Small ring for a toy robot's axles, 450,000 a year. It keeps axles and wheels from sliding, and on one axle it also takes a drive band.

- Axle: cross-shaped, 4.7 mm over the tips, arms 1.8 mm wide. The ring is pushed on and pulled off by hand, and must stay where it is put.
- Room along the axle: 4 mm, often with another ring or a beam on each side.
- It may bear on a beam whose 4.9 mm hole has a recess 6.2 mm across and 0.8 mm deep. It must not sink into that.
- Band: round rubber, 1.5 mm thick, in the middle of the ring's length. It comes from a pulley with a groove diameter of 21.4 mm, 48 mm away, which turns at 45 rpm.
- The banded axle carries a light rotor and must reach 100 rpm. If a child holds the rotor, the band slips.
- Dry, indoors.

Speed sets the groove. Measured at the band's middle, the pulley works at 22.9 mm; 100 rpm from 45 rpm allows a groove of up to 8.8 mm. I take 6.5 mm, which gives 45 x 22.9/8 = 129 rpm and still leaves 0.85 mm of wall over the axle's tips.

The outside is 7.4 mm, so the ring bears on the beam's face with 0.6 mm all round the recess. The groove between is therefore only 0.45 mm deep, with sloping sides that centre the band and let it slip. At 3.8 mm long, the ring leaves 0.1 mm free at each end.

The hole grips two of the axle's tips by 0.1 mm and clears the other two, so the thin ring springs slightly oval rather than stretching all round. ABS is stiff enough to keep that grip and cheap to injection mould in this number. One piece serves as stop and as pulley, which saves a tool.

The part in CadQuery (millimetres):

```python
"""Half bush."""

import math

import cadquery as cq

U = 8  # hole and stud pitch
GAP = 0.1  # each element stays this far inside its cell of the grid
THIN = U / 2 - 2 * GAP
BARREL_D = 7.2
AXLE_D, AXLE_ARM, FLANK_PLAY = 4.7, 1.8, 0.04
GRIP = 0.1  # interference of the friction fits; pins and axle holes bear on slit ends or on two sides only, so that a hand can join them
BUSH_GROOVE_D = 6.5


def arm(width, d):
    """Bar along x with rounded tips on diameter d."""
    r, w = d / 2, width / 2
    x = math.sqrt(r**2 - w**2)
    return (
        cq.Workplane("XY")
        .moveTo(-x, -w)
        .lineTo(x, -w)
        .threePointArc((r, 0), (x, w))
        .lineTo(-x, w)
        .threePointArc((-r, 0), (-x, -w))
        .close()
        .extrude(U, both=True)
    )


def cross():
    """Axle hole. It grips two of the axle's tips and springs oval; its flanks carry the torque."""
    width = AXLE_ARM + FLANK_PLAY
    across = arm(width, AXLE_D + GAP).rotate((0, 0, 0), (0, 0, 1), 90)
    return arm(width, AXLE_D - GRIP).union(across)


def grooved(d, groove_d):
    r, root, half = d / 2, groove_d / 2, THIN / 2
    return (
        cq.Workplane("XZ")
        .polyline([(0, -half), (r, -half), (r, -1.2), (root, -0.5), (root, 0.5), (r, 1.2), (r, half), (0, half)])
        .close()
        .revolve(360, (0, 0, 0), (0, 1, 0))
    )


result = grooved(BARREL_D + 0.2, BUSH_GROOVE_D).cut(cross())
```
